Inside the shoe of an ankle brace, a foot of up to 80 kg wearer's weight stands on this layer, which covers a 3 mm metal plate and a filler level with it. Sizes run from the ankle axis and the plate's top face: the shoe has room from 75 mm behind the axis to 175 mm ahead and is 85 mm wide; its toe rises from 115 mm ahead on a 150 mm radius; and along the foot's outer edge the plate turns up through 68 degrees on an inside radius of 15.5 mm, from 42 mm behind to 100 mm ahead at the sole, narrowing to 29 mm behind and 74 mm ahead at the top of the bend. Only 3 mm of height is left under the foot. The layer carries no torque, bends with the toes a million times a year in sweat, and is renewed yearly, at 100 braces a year.

Height decides the thickness: 2 mm of firm EVA foam hides the plate's edge and stays inside the 3 mm allowed. Being foam, it bends with the toes ahead of the plate, where a stiff layer would fight them.

The outline is an insole of 245 x 82 mm, cut flat by laser and then warmed over a last. That curves the toe up from 115 mm ahead of the ankle, as the shoe does. The same warming turns up a flap along the outer edge, which lines the plate's bend so that the foot doesn't rest on bare metal there. The flap's ends slant inward with the bend. One piece with no seam under the foot is also quick to peel off and replace.

The model, in CadQuery:

```python
"""Foot bed. Its flap lines the bilge, along the foot's outer edge.

The origin lies on the ankle axis, 75.96 mm above the plate's top face and 42.7 mm outward of the line where the plate's bend starts.
x points forward, y toward the foot's inner edge and z up.
"""

import math
import cadquery as cq

SOLE_Z, PLATE_T, BEND_R = -79, 3.04, 15.5
SIDE_TAB_W = 58
SIDE_TAB_Y = 14
KINK_Z = -39
WALL_LEAN = 22
WALL_REAR, WALL_FRONT, SOLE_REAR, SOLE_FRONT = -SIDE_TAB_W / 2, 74, -42, 100  # the bilge runs out on a slant at both ends, so that no notch lies in the load's way
BED_T = 2
ROCKER_X, ROCKER_R = 115, 150  # ahead of the plate there is only foam, which bends with the toes
BED_CORNERS = [(128, 26, 60), (178, 66, 36), (170, 105, 22), (100, 110, 120), (20, 88, 150), (-71, 96, 28), (-71, 33, 28)]


def span(plane, x0, x1, y0, y1):
    """A rectangle between its limits."""
    return cq.Workplane(plane).moveTo((x0 + x1) / 2, (y0 + y1) / 2).rect(x1 - x0, y1 - y0)


def rounded(corners):
    """A polygon through corners (x, y); a third number rounds that corner."""
    points = [corner[:2] for corner in corners]
    sketch = cq.Sketch().polygon(points + points[:1])
    for x, y, radius in corners:
        sketch = sketch.reset().vertices(cq.selectors.NearestToPointSelector((x, y, 0))).fillet(radius)
    return sketch.reset()


OUTER_R = BEND_R + PLATE_T
BILGE = cq.Vector(0, SIDE_TAB_Y + (KINK_Z - SOLE_Z) * math.tan(math.radians(WALL_LEAN)) + OUTER_R * math.tan(math.radians(45 - WALL_LEAN / 2)), SOLE_Z + OUTER_R)
BED_Z = SOLE_Z + PLATE_T


def bilge():
    """A layer of the bend from the sole up to the wall, between its slanted ends."""
    angle = 90 - WALL_LEAN
    layer = span(
        cq.Plane(BILGE, (1, 0, 0), (0, -1, 0)), SOLE_REAR - 1, SOLE_FRONT + 1, -BEND_R, BED_T - BEND_R
    ).revolve(angle, (0, 0, 0), (-1, 0, 0))
    sections = []
    for share in (k / 8 for k in range(-1, 10)):
        turn = math.radians(share * angle)
        plane = cq.Plane(BILGE, (1, 0, 0), (0, -math.cos(turn), math.sin(turn)))
        rear = SOLE_REAR + share * (WALL_REAR - SOLE_REAR)
        front = SOLE_FRONT + share * (WALL_FRONT - SOLE_FRONT)
        sections.append(span(plane, rear, front, -OUTER_R - 1, BED_T + 1 - BEND_R).val())
    return layer.intersect(cq.Workplane(obj=cq.Solid.makeLoft(sections)))


def bed_outline():
    """An insole, cut back along the footplate's wall."""
    return (
        rounded(BED_CORNERS)
        .push([((SOLE_REAR + SOLE_FRONT) / 2, BILGE.y / 2)])
        .rect(SOLE_FRONT - SOLE_REAR + 2 * BED_T, BILGE.y, mode="s")
        .reset()
    )


def insole(outline, thickness):
    """A layer of foam over the level of the plate's top face: flat to the ball of the foot, and curved up under the toes."""
    last = (
        cq.Workplane("XZ")
        .moveTo(-ROCKER_R, BED_Z)
        .lineTo(ROCKER_X, BED_Z)
        .tangentArcPoint((ROCKER_R, ROCKER_R), relative=True)
        .lineTo(-ROCKER_R, BED_Z + ROCKER_R)
        .close()
        .extrude(-ROCKER_R)
        .intersect(cq.Workplane("XY", origin=(0, 0, SOLE_Z)).placeSketch(outline).extrude(ROCKER_R))
    )
    layer = cq.Workplane("XY")
    for face in last.faces().vals():
        if face.normalAt().z < -0.5:
            layer = layer.add(face.thicken(-thickness))
    return layer.combine()


result = insole(bed_outline(), BED_T).union(bilge())
```
